- Twelve M10 cap screws on Ø104 clamp a robot's cast aluminium arm to its shoulder reducer. This part lies between their heads (Ø16) and the aluminium.
- Each screw is tightened to 40 kN. The aluminium may bear 190 MPa at most.
- It lies on a milled floor Ø126 inside the arm's hub, reached through the hub's mouth.
- A grease plug with a 13 mm head sits in the middle of that floor and must stay free.
- Closed under a cover; traces of grease.
- Needed: 300 a year.

A bare M10 head bears on a ring 16 mm outside and 11 mm inside, 106 mm². At 40 kN that is 377 MPa, twice what the aluminium may take. Something harder has to spread the load.

I use one flat ring for all twelve screws, so there are no loose washers to drop into a deep hub. It is laser-cut from 4 mm S235. Spreading at 45° through 4 mm widens the contact to about 24 mm, trimmed to the ring's 20 mm width: some 320 mm² and 125 MPa.

The outside is 124 mm, which leaves 1 mm all round in the milled floor. The 84 mm opening keeps the grease plug free. Holes are 11 mm, the normal clearance, and need no machining. Tumbling takes off the burrs that would dig into the aluminium, and zinc plating stops rust.

The part in CadQuery (millimetres):

```python
"""J2 washer ring."""

import cadquery as cq

CLEAR = {3: 3.4, 4: 4.5, 5: 5.5, 6: 6.6, 8: 9, 10: 11, 16: 18}

# cycloidal reducer, size 35 of the high-torque series, 129 to 1, 900 N m
out_pcd, out_count, out_screw = 104, 12, 10
HUB_WASHER_T, HUB_WASHER_W = 4, (20, 17)  # steel rings spread the carrier screws' load on the aluminium

width = HUB_WASHER_W[0]

result = (
    cq.Workplane("XY")
    .circle((out_pcd + width) / 2)
    .circle((out_pcd - width) / 2)
    .polarArray(out_pcd / 2, 0, 360, out_count)
    .circle(CLEAR[out_screw] / 2)
    .extrude(HUB_WASHER_T)
)
```
